Job: carry a robot track's bed on its levelling jacks. Twelve per track, 2,400 a year.

Heights are from the floor. The bed's outer beam is a steel box section, 50 high and 5 thick, with its underside at 28 and a vertical outer wall; the foot is fixed to that wall. The box's corners are rounded to 10, so the wall is flat only from 38 to 68. The jack is an M24 stud on a 90 mm round pad. The pad's top is at 16 and the stud ends at 100. A nut 24 high and 46 across flats locks it from above, and a floor anchor goes down through the stud, so both must be reached with a socket beside the bed. The bed's deck ends flush with the beam's wall.

The bed must be able to move 5 mm up or down. Nothing may stand out more than 120 mm into the aisle. With the arm swinging sideways one foot carries up to 15 kN. Coolant runs over it.

A plain block does this: S235 flat bar, sawn to 104 x 100 x 40 mm, welded to the beam, with an M24 thread right through its middle.

The thread's axis stands 52 mm from the beam. The 90 mm pad then clears the wall in plan by 7 mm, and a socket on the nut has 25 mm between the nut's corners and the deck. The foot stands out 104 mm.

Height is bounded by the jack. The foot sits from 30 to 70 above the floor: it can sink 14 mm before it meets the pad and rise 6 mm before the nut runs off the stud's end, against the 5 asked.

Beside the weld 15 kN x 52 mm = 780 N m bends the block's section of 100 x 40 mm, which gives 780,000 / 26,700 = 29 MPa. The weld itself bears more. It needs a throat of 4 mm along the block's top and bottom edges, and the two runs lie some 38 mm apart: 780,000 / 38 / 400 = 51 MPa from bending and 15,000 / 800 = 19 MPa of shear, together 55 MPa, a quarter of the yield of S235. The bottom run is the one that is pulled, and there the beam's rounded corner has curved 4 mm away from the block. A plain fillet across that gap won't do: the gap must be filled from its root first. The full 40 mm of thread carries the stud. The cut edges are tumbled, and the block is painted with the bed.

CAD program (OpenSCAD, mm):

```openscad
// Foot. Its underside is z = 0, which stands 30 mm above the floor; the thread's axis is x = y = 0.

$fn = 96;

FOOT = [104, 100, 40];
JACK = 24;

eps = 0.01;

difference() {
    translate([-FOOT.x / 2, -FOOT.y / 2, 0])
        cube(FOOT);
    translate([0, 0, -eps])
        cylinder(d = JACK, h = FOOT.z + 2 * eps);
}
```
